We need the side member of a warehouse robot's suspension, 600 a year. It joins a drive wheel, a pivot and a front caster, and rocks 2 degrees each way about the pivot.

Datum: the floor point under the wheel axle, x forward, z up.
- Wheel gearhead: axis at (0, 100), 106 mm pilot, 120 mm square flange on the outboard face, four M8 screws on a 140 mm circle at 45 degrees.
- Pivot boss: 44 mm outside, at (135, 70), welded in.
- Caster channel: x 295 to 405, z 100 to 130, welded to the inboard face. Its caster rolls at x 325, 108 mm inboard of the arm's middle.
- Rubber buffers: 30 mm across, tops at z 43, at x 365 and x -100. They must be met at 2 degrees.
- Base plate: top at z 28. It is the hard stop at 2.25 degrees.

The pivot takes up to 4.5 kN in a hard stop, and the wheel up to 100 Nm. Indoor use.

All the interfaces lie in one upright plane, so a flat plate does the job. I take 12 mm S355: it welds to boss and channel, and gives the M8 gearhead screws a full thread. The outline is laser-cut. The 106 mm seat and its four holes are milled in one set-up, because they align the wheel.

The lower edge comes from the rocking angles. Over the buffers it lies at about z 51.6, some 8.6 above the rubber, which closes at 2 degrees. Toe and heel stand 10.5 and 8.3 above the base plate and touch at 2.25.

Above the gearhead's bore only 7 mm of plate remains. The bolted flange bridges that place. Ahead of the pivot the arm is deep, so two windows of 80 x 30 and 80 x 24 take out weight. Twist is what loads it there. In a hard stop the caster carries (4.5 x 135 + 1.0 x 70) / 325 = 2.1 kN, where 1.0 kN is the wheel's 100 Nm at the floor; 108 mm inboard, that makes 225 Nm. Below and above the larger window stand strips 29 and 33 deep, with their middles 61 apart. If they took all the twist by bending sideways, the lower one would see 225 000 / 61 x 40 / (29 x 12² / 6) = 212 MPa, and the upright load adds about 35. That is 247 of the 355 MPa at which S355 yields, so the windows can stay. The boss hole is 44.5, which lets the boss be set true before welding.

The model, in FreeCAD:

```python
"""Rocker arm, drawn lying flat: X is forward, Y is the brief's z (up from the floor) and Z is the plate's thickness."""

import math
import FreeCAD as App
import Part
from FreeCAD import Vector


def polar(radius, angle, x=0, y=0):
    return (x + radius * math.cos(math.radians(angle)), y + radius * math.sin(math.radians(angle)))


def circle_of(radius, count, phase=0, x=0, y=0):
    return [polar(radius, phase + 360 * k / count, x, y) for k in range(count)]


BASE_Z, BASE_T = 22, 6
FLOOR = BASE_Z + BASE_T
WHEEL_D = 200
AXLE_Z = WHEEL_D / 2
TAB_PLAY = 0.5
DECK_FLANGE = 30
FRONT_DECK_W = 110
CASTER_X = 350
CASTER_H = 100
PIVOT_X, PIVOT_Z, ROCK, HARD_STOP = 135, 70, 2, 2.25  # the buffers are met at ROCK, heel or toe meets the base plate at HARD_STOP
ARM_T = 12
ARM_HALF = 60
ARM_HEEL = -75
BOSS_D = 44
BUFFER_D, BUFFER_H, BUFFER_X = 30, 15, (365, -100)
GEAR_PILOT = 106
GEAR_BOLTS = circle_of(70, 4, 45)


def outline(points, radius):
    """Face inside the closed polygon, with every corner rounded."""
    corners = [Vector(x, y, 0) for x, y in points]
    arcs = []
    for i, corner in enumerate(corners):
        back = (corners[i - 1] - corner).normalize()
        ahead = (corners[(i + 1) % len(corners)] - corner).normalize()
        half = back.getAngle(ahead) / 2
        setback = radius / math.tan(half)
        middle = (back + ahead).normalize() * (radius / math.sin(half) - radius)
        arcs.append((corner + back * setback, corner + middle, corner + ahead * setback))
    edges = []
    for i, arc in enumerate(arcs):
        edges.append(Part.Arc(*arc).toShape())
        edges.append(Part.LineSegment(arc[2], arcs[(i + 1) % len(arcs)][0]).toShape())
    return Part.Face(Part.Wire(edges))


def rounded(size, radius, x, y):
    u, v = size[0] / 2, size[1] / 2
    return outline([(x - u, y - v), (x + u, y - v), (x + u, y + v), (x - u, y + v)], radius)


def through(points, diameter):
    return [Part.makeCylinder(diameter / 2, ARM_T + 2, Vector(x, y, -1)) for x, y in points]


def moved(points, x, y):
    return [(x + u, y + v) for u, v in points]


def swing(x, angle):
    """How far the arm sinks at x when it rocks by that angle."""
    return round(abs(x - PIVOT_X) * math.tan(math.radians(angle)), 1)


low, high, nose, brow = AXLE_Z - ARM_HALF, AXLE_Z + ARM_HALF, CASTER_X + FRONT_DECK_W / 2, CASTER_H + DECK_FLANGE + 6
(front, rear), reach = BUFFER_X, BUFFER_D / 2
front_pad, rear_pad = (FLOOR + BUFFER_H + swing(x, ROCK) for x in (front + reach, rear - reach))
toe, heel = (FLOOR + swing(x, HARD_STOP) for x in (nose - 2, ARM_HEEL))

arm = outline([(rear - reach - 3, rear_pad), (rear + reach + 3, rear_pad), (ARM_HEEL - 1, heel), (PIVOT_X + 40, low), (front - reach - 15, front_pad),
               (front + reach + 4, front_pad), (front + reach + 8, toe), (nose, toe), (nose, brow), (PIVOT_X, brow), (ARM_HALF + 10, high),
               (-ARM_HALF - 4, high), (-ARM_HALF - 8, AXLE_Z), (rear - reach - 3, rear_pad + 22)], radius=2).extrude(Vector(0, 0, ARM_T))
windows = [rounded((80, 30), 14, 230, 88), rounded((80, 24), 10, 340, 76)]
cuts = [window.extrude(Vector(0, 0, ARM_T)) for window in windows]
cuts += through([(0, AXLE_Z)], GEAR_PILOT)
cuts += through(moved(GEAR_BOLTS, 0, AXLE_Z), 8)
cuts += through([(PIVOT_X, PIVOT_Z)], BOSS_D + TAB_PLAY)
arm = arm.cut(cuts)

result = arm
Part.show(result)
```
